A flat, round satellite and compass receiver, 66 mm across and 36 g, has to sit square on a thin mast on a drone.

Take the receiver's underside as z = 0. It has two M3 threads, 5 mm deep and 18 mm apart on the y axis. The mast is a 6 mm aluminium tube whose end lies at z = -2. It has a 2 mm hole across it along x, at z = -6, for a 2 x 10 mm pin. Receiver and mast must keep their heading to each other, and the receiver must come off for repair.

A hard landing loads the joint with 10 N in any direction. Your part must not disturb the compass. Keep below 40 mm across. The aircraft flies in dry weather; 100 a year.

Everything here but the screw, pin and mark holes is round, so the cap is turned from 6061-T6 bar, which does not disturb the compass. The screws and the pin must not either: the screws are A4 stainless steel, and the pin is brass, set in the mast's adhesive. A spring-steel pin would lie 5 mm under the receiver and can stay magnetised.

A 2 mm flange lies between mast and receiver. M3 x 6 screws pass through it from below and reach 4 mm into the 5 mm threads, so the receiver comes off without touching the mast. The flange is 26 mm across: the 5.7 mm screw heads then stand about 1.1 mm inside its edge and as far from the neck.

The neck is 10 mm in diameter, the length of the cross pin, which therefore ends flush. Its bore is 6.2 mm and 8 mm deep: 0.1 mm all round for adhesive, and a flat floor that squares the mast's end. The pin hole runs along x and the screws sit on y, so the heading is fixed when both are drilled in one jig, except for half a turn: the two screws also fit a receiver that is put on back to front, and its compass then reads 180° wrong. The brief gives nothing else on the receiver to key it by, so the cap can't block this, but it shows it: a single 2 mm hole goes through the flange 10 mm out along x, drilled in the same jig. When a receiver is first fitted, check its compass against a known heading, and turn it round if it reads 180° wrong. Then paint a line on its underside, from the flange's edge outward in line with the hole, and match line and hole whenever that receiver goes back on. A new receiver needs a check and a line of its own.

CAD program (FreeCAD, mm):

```python
"""Mast cap."""

import FreeCAD as App
import Part
from FreeCAD import Vector

M3_CLEAR = 3.3
GLUE = 0.1
MAST_D = 6
MAST_PIN_D = 2
MAST_PIN_IN = 4
CAP_D, CAP_T, CAP_NECK, CAP_L, CAP_SCREWS = 26, 2, 10, 10, 18
MARK_D, MARK_X = 2, 10  # a hole on one side only; the line on the receiver points to it
LEAD_IN = 0.3


def turned(profile):
    """A solid of revolution about Z from (radius, height) corners."""
    points = [Vector(r, 0, z) for r, z in profile]
    face = Part.Face(Part.makePolygon(points + points[:1]))
    return face.revolve(Vector(0, 0, 0), Vector(0, 0, 1), 360)


CAP_BORE = MAST_D + 2 * GLUE
CAP_PROFILE = [(0, 0), (CAP_D / 2, 0), (CAP_D / 2, -CAP_T), (CAP_NECK / 2, -CAP_T), (CAP_NECK / 2, LEAD_IN - CAP_L), (CAP_NECK / 2 - LEAD_IN, -CAP_L),
               (CAP_BORE / 2, -CAP_L), (CAP_BORE / 2, -CAP_T), (0, -CAP_T)]


def make_mast_cap():
    holes = [Part.makeCylinder(M3_CLEAR / 2, CAP_T + 2, Vector(0, y, -CAP_T - 1))
             for y in (-CAP_SCREWS / 2, CAP_SCREWS / 2)]
    holes.append(Part.makeCylinder(MARK_D / 2, CAP_T + 2, Vector(MARK_X, 0, -CAP_T - 1)))
    holes.append(Part.makeCylinder(MAST_PIN_D / 2, CAP_D, Vector(-CAP_D / 2, 0, -CAP_T - MAST_PIN_IN), Vector(1, 0, 0)))
    return turned(CAP_PROFILE).cut(holes)


result = make_mast_cap()
Part.show(result)
```
